Design the thumb piece for the latch of a plug-in power module. It goes on the end of a flat steel spring, 13.5 mm wide and 0.8 thick with 1 mm corners, which reaches 17.5 mm out from the module's front plate. A stiff tongue 3 mm wide is cut from the middle of the strip. Its root is 12 mm from the plate, and its free end, 8.8 mm from the plate, stands 0.7 mm proud on the side away from the thumb. The thumb presses sideways with up to 25 N. The piece must push on by hand and then stay on. It has to keep 4 mm clear of the plate and end within 35 mm of it. It sits beside a mains inlet, so it must not feed a flame. We build 50,000 modules a year, with one each.

Flame-retardant nylon, PA6 V0, is tough enough for a snap fit and moulds cheaply. The paddle is 23 mm long, 16.6 wide and 3.4 thick, starts 5.5 mm from the plate and ends at 28.5.

A pocket of 13.8 × 1.1 mm at its mouth takes the strip with 0.3 mm of play there, and narrows by 0.5° a side to leave 0.1 mm at the strip's end. It is 12.1 mm deep, so the strip bottoms just as the tongue snaps into a window, 7 × 8 mm, in the side away from the thumb. The steel tongue is too short and thick to give: the nylon between the pocket's mouth and the window bows about 0.4 mm over it and springs back. The window's edge lies 8.5 mm from the plate, and the tongue's end meets it after 0.3 mm of pull.

The walls over the pocket are 1.15 mm. The mould parts on the middle plane, with 1° of draft on the outer sides. A slide forms the pocket, and the steel that forms the window shuts against that slide, so the undercut needs no second slide. Long edges are rounded 0.8 mm for the thumb.

The model, in CadQuery:

```python
"""Paddle.

The origin is the middle of the pocket's mouth, 5.5 mm out from the front plate.
The paddle runs from there toward -y, away from the plate; the thumb presses on the +x side.
LEAF_Y0 and PADDLE_Y are measured from the plate.
"""

import math

import cadquery as cq

LEAF_T = 0.8
LEAF_W = 13.5
LEAF_Y0 = -17.5
PADDLE_Y, PADDLE_L, PADDLE_W, PADDLE_T = -5.5, 23, 16.6, 3.4
POCKET_L = PADDLE_Y - LEAF_Y0 + 0.1
WINDOW_AT, WINDOW_L, WINDOW_W = 6.5, 7, 8
DRAFT = 1


def paddle_pocket():
    return (
        cq.Workplane("XZ")
        .rect(LEAF_T + 0.3, LEAF_W + 0.3)
        .extrude(POCKET_L, taper=DRAFT / 2)
    )


def paddle_window():
    spread = 2 * PADDLE_T * math.tan(math.radians(3 * DRAFT))
    return (
        cq.Workplane("YZ", origin=(0, -WINDOW_AT, 0))
        .rect(WINDOW_L, WINDOW_W)
        .workplane(offset=-PADDLE_T)
        .rect(WINDOW_L + spread, WINDOW_W + spread)
        .loft(ruled=True)
    )


outline = (
    cq.Sketch()
    .push([(-PADDLE_L / 2, 0)])
    .rect(PADDLE_L, PADDLE_W)
    .reset()
    .vertices(">X")
    .fillet(1.2)
    .reset()
    .vertices("<X")
    .fillet(2.5)
    .reset()
)

paddle = (
    cq.Workplane("YZ")
    .placeSketch(outline)
    .extrude(PADDLE_T / 2, both=True, taper=DRAFT)
    .faces("<X or >X")
    .edges()
    .fillet(0.8)
    .cut(paddle_pocket())
    .cut(paddle_window())
)

result = paddle
```
